This upright, one of two in a traditional valet stand (4,000 a year), stands by its shoulder, height zero, on a foot with a 20 mm socket 31 mm deep; the joint stays dry, and an M6 x 60 hanger bolt projects 13 mm below the post. At 766 mm it carries a hanger with a 14 mm glue socket 41 mm deep. One side takes two rails with hollowed ends, at 54 to 84 mm (for a 25 mm round) and 552 to 582 mm (20 mm round), each on two 6 mm dowels set 12 mm deep, 8 and 22 mm above its lower edge, and a tray rim 15 mm wide at 658 to 676 mm, with 4 mm upper and 2 mm lower corners, reaching 2 mm past the axis and held by a 3.5 mm screw from behind; the foot joint sees 10.6 Nm.

Almost every neighbour wants a round surface or a round hole, so this is a turned part: beech, grain along the axis, 836 mm long with its spigots. The profile mirrors about mid-height. It is 25 mm across at the lower rail and the tray, 20 mm at the upper rail, and swells to 40 mm in the middle, with beads and coves for the traditional look.

The lower spigot is 19.8 x 30 mm. It takes the foot's moment at 10.6 Nm / 762 mm³ = 14 MPa, well within beech. A 4.5 mm pilot, 49 mm deep, receives the bolt. The upper spigot is 13.8 x 40 mm.

Dowel holes are 6.1 mm across and 13 mm deep. The tray's mortise has 0.2 mm of play and stops 3 mm past the axis, which leaves 1 mm of end room and about 9 mm of wood behind for the screw. A shallow 8 mm spot face seats its head. Dowel holes and mortise share one side, so one clamping reaches them all.

The model, in CadQuery:

```python
"""Post. Its lower shoulder lies on z = 0, with its dowel holes and mortise toward +x."""

import math

import cadquery as cq

PLAY = 0.2  # of each tenon and spigot
LEAD_IN = 1  # chamfer on each of them
END_ROOM = 1  # under each tenon, spigot and dowel
DOWEL_HOLE = 6.1
DOWEL_IN_POST = 12
DOWEL_PITCH = 14
BOLT_IN_POST = 47
BOLT_PILOT, BOLT_PILOT_DEPTH = 4.5, BOLT_IN_POST + 2
SCREW_HOLE = 4
SPOT_D = 8
SPOT_DEPTH = 0.7
PAD_T = 2
FOOT_H = 70
SOCKET_D, SOCKET_L = 20, 30  # takes the post's lower spigot dry, so that the base comes off
CROWN_Z = PAD_T + FOOT_H
POST_L, PLAIN_R, NECK_R, SWELL_R = 766, 12.5, 10, 20
POST_SIDE = [(15, 0, 0), (15, 7, 3.5), (14, 10, 3), (PLAIN_R, 22.5, -9), (PLAIN_R, 27.5, 2.5),  # base bead, cove, ring
             (PLAIN_R, 111.5, 0), (15, 114, 3), (15, 121, 3.5), (14, 124, 3), (13.5, 138.5, -9),  # plain, bead, cove
             (15.5, 141.5, 3), (18, 147.5, 4), (NECK_R, 180, -75),  # fillet and bell
             (NECK_R, 220, 0), (13, 268, -390), (SWELL_R, POST_L / 2, 950)]  # neck and swell
SPIGOT_D, SPIGOT_L = 14, 40  # glued in the hanger, where it bridges the short grain of the shoulder
RAIL_H = 30
STRETCHER_Z = 126
TROUSER_Z = 624
DOWEL_ZS = [(RAIL_H - DOWEL_PITCH) / 2, (RAIL_H + DOWEL_PITCH) / 2]
POST_DOWEL_DEPTH = DOWEL_IN_POST + END_ROOM
POST_DOWELS = [(radius, rail_z + z) for radius, rail_z in ((PLAIN_R, STRETCHER_Z), (NECK_R, TROUSER_Z)) for z in DOWEL_ZS]
TRAY_Z = 730
TRAY_H = 18
TRAY_EASE = 2
RIM_T = 15
RIM_R = 4
RIM_Z = TRAY_Z + TRAY_H / 2 - CROWN_Z
RIM_PAST = 2  # the rim ends so far past each post's axis
HOUSING_X = -RIM_PAST - END_ROOM


def trace(rows):
    """Draws an outline's rows, anticlockwise, on the XZ plane."""
    outline = cq.Workplane("XZ").moveTo(*rows[0][:2])
    for (*start, _), (*end, radius) in zip(rows, rows[1:]):
        if radius:
            half_chord = math.dist(start, end) / 2
            sagitta = abs(radius) - math.sqrt(radius**2 - half_chord**2)
            outline = outline.sagittaArc(tuple(end), -math.copysign(sagitta, radius))
        else:
            outline = outline.lineTo(*end)
    return outline.close()


def housing():
    """The mortise for the tray's back rim, across the post."""
    return (
        cq.Sketch()
        .rect(RIM_T + PLAY, TRAY_H + PLAY)
        .vertices("<Y")
        .fillet(TRAY_EASE + PLAY / 2)
        .reset()
        .vertices(">Y")
        .fillet(RIM_R + PLAY / 2)
        .reset()
    )


# the upper half of the side mirrors the lower one
upper_side = [(r, POST_L - z, radius) for (r, z, _), (_, _, radius) in zip(POST_SIDE[-2::-1], POST_SIDE[:0:-1])]

post = (
    trace([(0, 0, 0), *POST_SIDE, *upper_side, (0, POST_L, 0)])
    .revolve(360, (0, 0, 0), (0, 1, 0))
    .union(cq.Workplane("XY").circle((SOCKET_D - PLAY) / 2).extrude(-SOCKET_L))
    .union(cq.Workplane("XY", origin=(0, 0, POST_L)).circle((SPIGOT_D - PLAY) / 2).extrude(SPIGOT_L))
    .faces("<Z or >Z")
    .edges()
    .chamfer(LEAD_IN)
    .faces("<Z")
    .workplane()
    .hole(BOLT_PILOT, BOLT_PILOT_DEPTH)
)

for radius, z in POST_DOWELS:
    post = post.cut(
        cq.Workplane("YZ", origin=(radius, 0, z - CROWN_Z))
        .circle(DOWEL_HOLE / 2)
        .extrude(POST_DOWEL_DEPTH, both=True)
    )

post = post.cut(cq.Workplane("YZ", origin=(HOUSING_X, 0, RIM_Z)).placeSketch(housing()).extrude(2 * PLAIN_R))

# screw hole into the mortise, with its spot face at the back
spot = cq.Workplane("YZ", origin=(SPOT_DEPTH - PLAIN_R, 0, RIM_Z))
post = post.cut(spot.circle(SPOT_D / 2).extrude(-PLAIN_R))
post = post.cut(spot.circle(SCREW_HOLE / 2).extrude(PLAIN_R, both=True))

result = post
```
